Design the upright pipe that brings water into a pool cleaner; 100,000 a year. Heights are from the floor of its socket, distances from its axis.

- Foot: plugs into a 17.2 mm socket, 10 mm deep, after passing a 21 mm hole in the cover. It must seal there.
- Support: a lug in front has its face on the pipe's centre plane, on the left, with 2.9 mm pilot holes 23 mm forward at heights 81 and 116.
- Top: soft hose, 12 × 16 mm, squeezed on by a nut.
- Rear: a 64 mm float, axis at 152. Its socket is 11.56 mm in bore and 33.5 deep, with an 11 mm bead just inside. The mouth slides between 21.5 and 33.5 mm behind the axis.
- Below the float: a hose of 8 mm bore, throttled by an M6 thumb screw from the right.

It carries 40 L/min at up to 2.6 bar, a 100 N pull on the hose, and 35 N upward on the float, 55 mm behind its mouth.

Pipe, web, float arm and outlet are one PVC moulding, because every joint here would be under load or pressure. The mould splits lengthwise, with core pins from both ends and from behind.

The foot is 17 mm across, with a groove 1.1 mm deep that squeezes a 1.5 mm O-ring by 20 %. Pressure then lifts the pipe with 60 N. A 3.5 mm web laps the lug and takes that and the hose's 100 N on two 3.5 mm screws. They stand 23 mm off the axis, so each sees 80 N upright and 160 × 23 / 35 = 105 N sideways, or 11 MPa in bearing.

The float's arm is 10.8 mm thick, with a barb of 11.3 mm that catches the bead. With the float fully out, 35 N × 80 mm gives about 24 MPa at its root. A sharp inside corner there at least doubles that locally, to about PVC's yield of 50 MPa. The corner therefore has a radius of 1.5 mm, which brings the peak down to about 36 MPa. The arm's hollow is closed toward the water and vented by a 2 mm hole, so no trapped water pushes the float back. A 1.5 mm O-ring in the groove at the arm's tip grips the socket and holds the float where it is set.

The hose barb has 14 mm ridges. The two main core pins meet at an 8.2 mm neck, the pipe's tightest point. The tail screw's thread is tapped after moulding.

CAD program (CadQuery, mm):

```python
"""Feed mast.

x is forward, y to the left and z up. The pipe's axis is at x = 0, y = 0, and the floor of its socket at z = 92.
Places in x among the constants are counted from a point 97 in front of that axis. The tail is the hose below the float.
"""

import math
import cadquery as cq

DRAFT = 1
CORE_DRAFT = 0.6
SMALL_CLEAR = 3.9
WEB_Z = (164, 216)
WEB_T_MAST = 3.5
WEB_SCREWS = [(-74, 173), (-74, 208)]
MAST_X, MAST_D, MAST_FOOT, MAST_TOP = -97, 17, 92, 268
MAST_BORE, MAST_MOUTH, MAST_JOINT = 12.4, 9.8, 218  # the two core pins meet at that height
FEED_HOSE_BORE = 12
FEED_BARB_D, FEED_BARB_CREST, FEED_BARB_STEP, FEED_BARB_TOP = 13, 14, 5, 295  # for hose of 12 mm bore
FLOAT_Z = 244
FLOAT_FRONT = -121
FLOAT_ARM_D = 10.8
FLOAT_ARM_BORE = 6
FLOAT_ARM_ROOT_R = 1.5  # inside corner between the arm and the pipe
FLOAT_ARM_END = -152
FLOAT_VENT_X = -114
FLOAT_SET = (-2.5, 9.5)
FLOAT_TIP_D = 11
FLOAT_BARB_D = 11.3
FLOAT_BEAD = (7, 7.5)  # its crest and back, from the float's front
OUTLET_Z, OUTLET_D, OUTLET_END = 200, 13, -121
TAIL_SCREW_X = -113
TAIL_SCREW_D = 6
TAIL_BOSS_Y = -15
TAIL_THREAD_END = 2.5
BARB_D, BARB_CREST, BARB_L, BARB_BORE = 8.4, 9, 15, 5.6  # for hose of 8 mm bore
GROOVE_W = 2.2
GROOVE_DEPTH = 1.1
O_RING_UP = 4


def tan(degrees):
    return math.tan(math.radians(degrees))


def turned(outline, point=(0, 0, 0), way=(0, 0, 1)):
    """Revolves an outline of (radius, distance along the way) about the line through a point."""
    way = cq.Vector(way)
    side = cq.Vector(1, 0, 0) if way.z else cq.Vector(0, 0, 1)
    plane = cq.Plane(cq.Vector(point), side, side.cross(way))
    return cq.Workplane(plane).polyline(outline).close().revolve(360, (0, 0, 0), (0, 1, 0))


def rod(d, start, end, draft=0.0):
    """A round of diameter d at start that narrows by its draft toward end."""
    run = cq.Vector(end) - cq.Vector(start)
    length = run.Length
    return turned([(0, 0), (d / 2, 0), (d / 2 - length * tan(draft), length), (0, length)], start, run.normalized())


def barb(root, way):
    """A hose barb with two ridges."""
    r, crest, step = BARB_D / 2, BARB_CREST / 2, BARB_L / 3
    return turned([(0, -1), (r, -1), (r, step), (crest, step), (r, 2 * step), (crest, 2 * step), (r - 0.4, BARB_L), (0, BARB_L)], root, way)


def spigot(d, z):
    """The outline of an end that plugs in, the pipe's foot or the arm's tip, with its lead-in and the groove of its O-ring."""
    r, root, low, high = d / 2, d / 2 - GROOVE_DEPTH, z + O_RING_UP - GROOVE_W / 2, z + O_RING_UP + GROOVE_W / 2
    return [(0, z), (r - 0.5, z), (r, z + 0.8), (r, low - 0.05), (root, low), (root, high), (r, high + 0.05)]


def web(x0, x1):
    """The web that laps the lug, on one side of y = 0."""
    return (
        cq.Workplane("XZ", origin=((x0 + x1) / 2, 0, sum(WEB_Z) / 2))
        .sketch()
        .rect(x1 - x0, WEB_Z[1] - WEB_Z[0])
        .vertices()
        .fillet(3)
        .finalize()
        .extrude(WEB_T_MAST, taper=2)
    )


def mast_passages():
    """Its bore from below and from above, the tail's outlet, and the hollow in the float's arm."""
    return [
        rod(MAST_BORE, (0, 0, MAST_FOOT), (0, 0, MAST_JOINT), CORE_DRAFT),
        rod(MAST_MOUTH, (0, 0, FEED_BARB_TOP), (0, 0, MAST_JOINT), CORE_DRAFT),
        rod(BARB_BORE, (OUTLET_END - MAST_X - BARB_L, 0, OUTLET_Z), (0, 0, OUTLET_Z), CORE_DRAFT),
        rod(FLOAT_ARM_BORE, (FLOAT_ARM_END - MAST_X, 0, FLOAT_Z), (-MAST_D / 2, 0, FLOAT_Z), CORE_DRAFT),
    ]


def mast_moulding():
    r, arm_end, outlet_end, screw = MAST_D / 2, FLOAT_ARM_END - MAST_X, OUTLET_END - MAST_X, TAIL_SCREW_X - MAST_X
    root, crest, top, step = FEED_BARB_D / 2, FEED_BARB_CREST / 2, FEED_BARB_TOP, FEED_BARB_STEP
    arm, catch = FLOAT_ARM_D / 2, FLOAT_FRONT - FLOAT_SET[1] - FLOAT_BEAD[1] - MAST_X

    pipe = turned([
        *spigot(MAST_D, MAST_FOOT), (r, MAST_TOP), (root, MAST_TOP),
        (root, top - 2 * step), (crest, top - 2 * step), (root, top - step), (crest, top - step),
        (FEED_HOSE_BORE / 2 - 0.1, top), (0, top),
    ])
    pipe = (
        pipe.edges("%CIRCLE")
        .filter(lambda e: abs(e.Center().z - MAST_TOP) < 0.01 and e.radius() > crest)
        .fillet(0.5)
    )

    float_arm = turned(
        [*spigot(FLOAT_TIP_D, arm_end), (FLOAT_BARB_D / 2, catch - 0.15), (arm, catch + 0.1), (arm, 0), (0, 0)],
        (0, 0, FLOAT_Z), (1, 0, 0),
    )
    part = (
        pipe.union(web(0, WEB_SCREWS[0][0] - MAST_X + 6.5))
        .union(float_arm)
        .edges(cq.selectors.BoxSelector((-r - 1, -arm - 1, FLOAT_Z - arm - 1), (0, arm + 1, FLOAT_Z + arm + 1), boundingbox=True))
        .fillet(FLOAT_ARM_ROOT_R)  # all round the arm's root
    )

    outlet = turned(
        [(0, 0), (OUTLET_D / 2, 0), (OUTLET_D / 2, -outlet_end - 0.5), (BARB_D / 2, -outlet_end), (0, -outlet_end)],
        (0, 0, OUTLET_Z), (-1, 0, 0),
    )
    part = (
        part.union(outlet)
        .union(barb((outlet_end, 0, OUTLET_Z), (-1, 0, 0)))
        .union(rod(2 * TAIL_SCREW_D, (screw, 0, OUTLET_Z), (screw, TAIL_BOSS_Y, OUTLET_Z), DRAFT))
    )

    for passage in mast_passages():
        part = part.cut(passage)
    part = part.cut(rod(2, (FLOAT_VENT_X - MAST_X, 0, FLOAT_Z), (FLOAT_VENT_X - MAST_X, r, FLOAT_Z), -DRAFT))  # vents the float's socket
    for x, z in WEB_SCREWS:
        part = part.cut(rod(SMALL_CLEAR, (x - MAST_X, 0, z), (x - MAST_X, -WEB_T_MAST, z), -DRAFT))
    return part


def make_feed_mast():
    r, end = TAIL_SCREW_D / 2, TAIL_THREAD_END
    tapping = [(0, TAIL_BOSS_Y), (r, TAIL_BOSS_Y), (r, end), (r - 0.5, end), (r - 0.5, end + 1.5), (0, end + 3)]
    return mast_moulding().cut(turned(tapping, (TAIL_SCREW_X - MAST_X, 0, OUTLET_Z), (0, 1, 0)))


result = make_feed_mast()
```
